- The pin carries a piston rod's force to two gripper fingers, one on each side of the rod.
- Datum: the middle plane of the rod's flat tongue, which is 4 mm thick with a reamed 3.00 mm hole, countersunk to 3.6 mm.
- Each finger has an open fork 3.07 mm wide, lying between 2.05 and 5.99 mm from the datum.
- The slot walls stand 6.03 mm from the datum on each side. The pin must never touch them.
- Each fork loads it with up to 114 N, and slides about 0.6 mm along its flanks every stroke, greased.
- It must not turn or creep sideways in the tongue.
- 1,500 a year.

A press fit holds the pin without a clip, for which there is no room. At 3.03 mm it is 0.03 mm tight in the tongue and still has 0.04 mm of play in the forks.

It is 11.6 mm long, which leaves 0.23 mm to each slot wall. Inside its 0.3 mm end chamfers it bears on 3.45 mm of each fork. That makes 33 N/mm and a contact pressure near 890 MPa, so I use 100Cr6, turned, hardened and ground. Bending is mild: 114 N on a 2.1 mm lever gives about 87 MPa. The chamfers also start the pin straight in its hole.

The model, in CadQuery:

```python
"""Drive pin."""

import cadquery as cq

EDGE = 0.3  # broken edges and lead-ins
DRIVE_D, DRIVE_L, DRIVE_PRESS = 3, 11.6, 0.03  # pressed to the middle; it spans both forks, and comes in with the rod from above
d = DRIVE_D + DRIVE_PRESS
length = DRIVE_L

result = (
    cq.Workplane("XY")
    .circle(d / 2)
    .extrude(length / 2, both=True)
    .faces("<Z or >Z")
    .edges()
    .chamfer(EDGE)
)
```
